- A fixed rod on which the ball of a desk globe turns.
- Datum: the ball's centre; positions run along the rod.
- South: a frame sleeve with a plain 4.2 mm bore, from 77 to 92 mm. A cap nut seats on its outer face and takes 6 mm of rod.
- North: a sleeve tapped M4 right through, from 83.5 to 97 mm. Another cap nut locks there and takes 5.5 mm.
- The ball's two plastic bearings, 4.3 mm in bore, sit at 75 to 77 mm each side. The ball can float 6.5 mm north.
- The rod is fed in from the south and must find the north bearing through a funnel 8.6 mm wide at its mouth.
- Load: a hand on the ball puts about 13 N across the rod at each bearing. A hand on the north nut puts 25 N across it, 6 mm beyond the sleeve.
- Dry rooms, no lubricant; 20,000 a year.

The positions add up to the length: 6 + 92 + 97 + 5.5 = 200.5 mm. Plain 4 mm mild steel wire serves as bearing surface and as stock for the M4 threads, so nothing has to be turned down. It is straightened, cut, threaded at both ends and blackened.

The worst bending is at the north sleeve's outer face, if the nut's seat carries none of it: 25 N × 6 mm = 150 N mm. At the thread's root, about 3.1 mm across, that gives some 51 MPa, against a yield of 235 MPa.

A 0.5 mm chamfer on each end starts the threads. It also narrows the leading tip to 3 mm, so the funnel catches it up to 2.8 mm off line.

The part in OpenSCAD (millimetres):

```openscad
// Axle. Its origin is its south tip.

$fn = 96;

arc_r = 94.5;
arc_rise = 2.5;
// the sleeves' outer faces, from the ball's centre
north_out = arc_r + arc_rise;
south_out = arc_r - arc_rise;
axle_d = 4;
axle_chamfer = 0.5;
// the axle's length in each finial
north_grip = 5.5;
south_grip = 6;
axle_l = north_grip + north_out + south_out + south_grip;

module axle() {
    r = axle_d / 2;
    rotate_extrude()
        polygon([
            [0, 0],
            [r - axle_chamfer, 0],
            [r, axle_chamfer],
            [r, axle_l - axle_chamfer],
            [r - axle_chamfer, axle_l],
            [0, axle_l]
        ]);
}

axle();
```
